Inside a robot's base, this bracket holds the cell that backs up the encoders, and its small circuit board. It hangs on the rear of a connector panel by two M3 screws, one 20 mm above the other, which come through from outside. It must pass with its load through a window whose side edge is 10.5 mm outboard of the screws, and whose lower and upper edges are 9 mm below the lower screw and 25 mm above the upper one; its corners are rounded to 6 mm. The board is 44 by 30 mm with two holes 36 mm apart; the cell is 14.5 mm across and 25 mm long, in a clip with one M3 screw. Pulling a plug may load the far end with 20 N. Indoors, 400 a year.

An angle does this: a short foot against the panel and a 57 mm leg into the base, with board and cell side by side on the leg's inner face. The foot points inboard too, so the leg's outer face lies only 8.5 mm outboard of the screws and passes the window's edge by 2 mm, and its rounded lower corner by 1 mm.

I make it from 3 mm DC01 steel, laser-cut and bent once. The foot's two screw holes begin little more than 1 mm from the bend, which would pull them oval, so they are drilled and tapped after bending, from the panel's side. The thickness is for the threads: M3 tapped straight into the sheet gets six turns, so nobody has to hold a nut behind the panel. At 40 mm wide, the leg sees about 20 × 57 / 60 = 19 MPa from a pulled plug. Two 4.2 mm holes take clinched standoffs for the board, and a tapped one the clip. The far standoff sets the leg's length: its centre lies 51 mm along, and clinching needs about 6 mm from there to the leg's end, or the edge bulges and the standoff sits loose. A leg that ended level with the board, at 55 mm, would leave only 4 mm. The board overhangs the leg's upper edge by 8 mm, which is still inside the window. Zinc plating protects it.

The part in CadQuery (millimetres):

```python
"""Battery bracket. Its foot lies behind the connector panel, under z = 0.

x = 0 is the leg's outer face; x leads inboard, y up, and -z into the base. The lower screw is at (8.5, -14).
"""

import cadquery as cq

STANDOFF_D = 4.2
SHELF_L = 57  # leaves 6 mm from the far standoff's centre to the leg's end, for clinching
SHELF_H = 40
SHELF_FOOT = 13
SHELF_T = 3
SHELF_SCREWS, SHELF_BOARD, SHELF_CELL = [(8.5, -14), (8.5, 6)], (33, 13), (33, -11.5)
BOARD_PITCH = 36


def folded(foot, leg, t, width):
    """A sheet that is bent into an L, at an inner radius of one thickness."""
    return (
        cq.Workplane("XZ")
        .polyline([(0, 0), (foot, 0), (foot, -t), (t, -t), (t, -leg), (0, -leg)])
        .close()
        .extrude(width / 2, both=True)
        .edges(cq.selectors.NearestToPointSelector((t, 0, -t)))
        .fillet(t)
        .edges(cq.selectors.NearestToPointSelector((0, 0, 0)))
        .fillet(2 * t)
    )


SHELF_FACE = cq.Plane((0, 0, 0), (0, 0, -1), (1, 0, 0))  # the battery bracket's outer face; x leads into the base

t = SHELF_T
bracket = (
    folded(SHELF_FOOT, SHELF_L, t, SHELF_H)
    .copyWorkplane(cq.Workplane("XY"))
    .pushPoints(SHELF_SCREWS)
    .circle(3 / 2)
    .cutBlind(-t)
    .copyWorkplane(cq.Workplane(SHELF_FACE))
    .center(*SHELF_BOARD)
    .rarray(BOARD_PITCH, 1, 2, 1)
    .circle(STANDOFF_D / 2)
    .cutBlind(t)
    .copyWorkplane(cq.Workplane(SHELF_FACE))
    .pushPoints([SHELF_CELL])
    .circle(3 / 2)
    .cutBlind(t)
)

result = bracket
```
